Design the panel that closes the back of a machine's control housing and carries its rear connections. x is measured from the centreline, to the right as seen from the front; z is measured from the bench.
- Opening: side walls' inner faces at x ±208.5, floor at z 16.5, underside of the 12 mm deck at z 168. The panel's outer face is flush with the deck's rear edge.
- Screw holes to meet: in each side wall two for M3, at z 40 and 145, 11 mm from the rear edge; in the deck two for M4, at x ±155, 15 mm from the rear edge.
- Fan: 80 x 80 x 25 mm, fixing holes 71.5 mm apart each way, centred on x 115, z 105. It blows out, and fingers must not reach it; its blades turn 5 mm behind its face.
- Mains inlet: IEC C14, body 27 x 31.5 mm, screws 40 mm apart, at x -100, z 105.
- Buzzer with a 16 mm neck at x -60, z 140; round socket with an 8 mm neck at x -155, z 105.
- Mains is present, so the panel needs its own earth connection.
- It must come off backward with the deck in place.
- Yearly need: 300.

This is a 1.5 mm DC01 sheet, laser cut, folded and powder coated. It is 416.4 mm wide and leaves 0.2 mm at the floor and under the deck. At the sides it leaves 0.3 mm each, as the opening is 417 mm and the powder on both walls and both wings takes up to 0.3 mm in all; a panel of the full 417 mm would be too wide by that much. The wings' screws draw the walls in.

All its fixings are on folded flanges, so the panel can be pulled straight back once the screws are out. An 18 mm wing on each side lies against the side wall and takes two M3 screws. Two tabs, 30 mm wide and 24 mm long, reach under the deck and take an M4 screw each from above. The sheet is too thin for useful threads, so these screws and the inlet's go into clinch nuts.

The fan's grille is nine slots 4 mm wide, with 4 mm webs between them. Their lengths follow the fan's circle and add up to 556 mm: 556 x 4, less the rounded ends, ≈ 22 cm² of opening. These slots keep fingertips off the fan: ISO 13857 asks for 2 mm behind a slot of this width, and the blades turn 6.5 mm behind the panel's outer face. Slots 5 mm wide would open ≈ 27 cm², but they need 10 mm, 3.5 mm more than there is.

A 4 mm hole takes a flush earth stud. The metal round it is kept free of powder so that the ring terminal makes contact.

The model, in CadQuery:

```python
"""Rear panel. x is the brief's; y runs up from 105 above the bench, and z from the outer face into the housing."""

import math
import cadquery as cq

SIDES = (-1, 1)
SHEET = 1.5
SEAM = 0.2
BASE_W, DECK_L, DECK_Z, FLOOR_Z = 420, 430, 180, 15
DECK_T = 12
INNER_W = BASE_W - 2 * SHEET
PANEL_W = INNER_W - 0.6  # leaves room for the powder on walls and wings
WING, WING_SCREW = 18, 11  # side flanges: width, and their screws' distance from the outer face
DECK_SCREW_X = (55, 155)
DECK_SCREW_REAR = 415
FAN_X, INLET_X, BUZZER_SPOT, OUTLET_X, REAR_ROW_Z, FAN_PITCH = 115, -100, (-60, 35), -155, 105, 71.5
REAR_STUD = (-135, -30)
CLEARANCE = {2.5: 2.9, 3: 3.4, 4: 4.5, 5: 5.5, 6: 6.6, 8: 9}
CLINCH = {3: (4.2, 6.3, 1.5), 4: (5.4, 7.9, 2)}  # hole, body, height


def bore(d, spots):
    """Cutters for round holes through the sheet."""
    return cq.Workplane("XY").pushPoints(spots).circle(d / 2).extrude(SHEET)


def side_wings(panel, length):
    """Folds a relieved flange back from each side of the panel."""
    half = PANEL_W / 2
    start, end = length
    relief = 2 * SHEET + 0.5
    bend = 2 * SHEET  # outside radius
    notches = (
        cq.Workplane("XY")
        .pushPoints([(s * (half - relief / 2), (start + end) / 2) for s in SIDES])
        .rect(relief, end - start + 2 * SHEET)
        .extrude(SHEET)
    )
    wings = (
        cq.Workplane("XZ", origin=(0, end, 0))
        .moveTo(half, WING)
        .lineTo(half, bend)
        .tangentArcPoint((-bend, -bend))
        .lineTo(bend - half, 0)
        .tangentArcPoint((-bend, bend))
        .lineTo(-half, WING)
        .lineTo(SHEET - half, WING)
        .lineTo(SHEET - half, bend)
        .tangentArcPoint((SHEET, -SHEET))
        .lineTo(half - bend, SHEET)
        .tangentArcPoint((SHEET, SHEET))
        .lineTo(half - SHEET, WING)
        .close()
        .extrude(end - start)
    )
    return panel.cut(notches).union(wings)


def top_flange(x, top):
    bend = 2 * SHEET  # outside radius
    return (
        cq.Workplane("YZ", origin=(x - 15, 0, 0))
        .moveTo(top - 10, 0)
        .lineTo(top - bend, 0)
        .tangentArcPoint((bend, bend))
        .lineTo(top, 24)
        .lineTo(top - SHEET, 24)
        .lineTo(top - SHEET, bend)
        .tangentArcPoint((-SHEET, -SHEET))
        .lineTo(top - 10, SHEET)
        .close()
        .extrude(30)
    )


low, top = FLOOR_Z + SHEET + SEAM - REAR_ROW_Z, DECK_Z - DECK_T - REAR_ROW_Z
panel = (
    cq.Workplane("XY", origin=(0, (low + top - SEAM) / 2, 0))
    .box(PANEL_W, top - SEAM - low, SHEET, centered=(True, True, False))
    .edges("|Z")
    .fillet(2)
)
panel = side_wings(panel, (low + 6, top - 6))

for s in SIDES:
    x = s * DECK_SCREW_X[1]
    relief = 2 * SHEET + 0.5
    notch = (
        cq.Workplane("XY")
        .center(x, top - relief / 2)
        .rect(30 + 2 * SHEET, relief)
        .extrude(SHEET)
    )
    panel = panel.cut(notch).union(top_flange(x, top))

for k in range(-4, 5):  # the fan's grille; slots wider than 4 would let fingertips reach the blades
    length = 2 * round(math.sqrt(38 ** 2 - (8 * k) ** 2))
    panel = panel.cut(cq.Workplane("XY").center(FAN_X, 8 * k).slot2D(length, 4).extrude(SHEET))

# IEC 60320 C14 with fuse
inlet = (
    cq.Workplane("XY", origin=(INLET_X, 0, 0))
    .box(27.5, 32, SHEET, centered=(True, True, False))
    .edges("|Z")
    .fillet(2)
)
panel = panel.cut(inlet)
panel = panel.cut(bore(16.2, [BUZZER_SPOT]))
panel = panel.cut(bore(8.2, [(OUTLET_X, 0)]))

fan_screws = [(FAN_X + a * FAN_PITCH / 2, b * FAN_PITCH / 2) for a in SIDES for b in SIDES]
panel = panel.cut(bore(CLEARANCE[4], fan_screws))

rear_top_screws = (
    cq.Workplane("XZ", origin=(0, top, 0))
    .pushPoints([(s * DECK_SCREW_X[1], DECK_L - DECK_SCREW_REAR) for s in SIDES])
    .circle(CLINCH[4][0] / 2)
    .extrude(SHEET)
)
rear_side_screws = (
    cq.Workplane("YZ")
    .pushPoints([(z - REAR_ROW_Z, WING_SCREW) for z in (40, 145)])
    .circle(CLINCH[3][0] / 2)
    .extrude(BASE_W / 2, both=True)
)
panel = panel.cut(rear_top_screws).cut(rear_side_screws)
panel = panel.cut(bore(CLINCH[3][0], [(INLET_X + s * 20, 0) for s in SIDES]))

# For the panel's flush earth stud, M4.
panel = panel.cut(bore(4, [REAR_STUD]))

result = panel
```
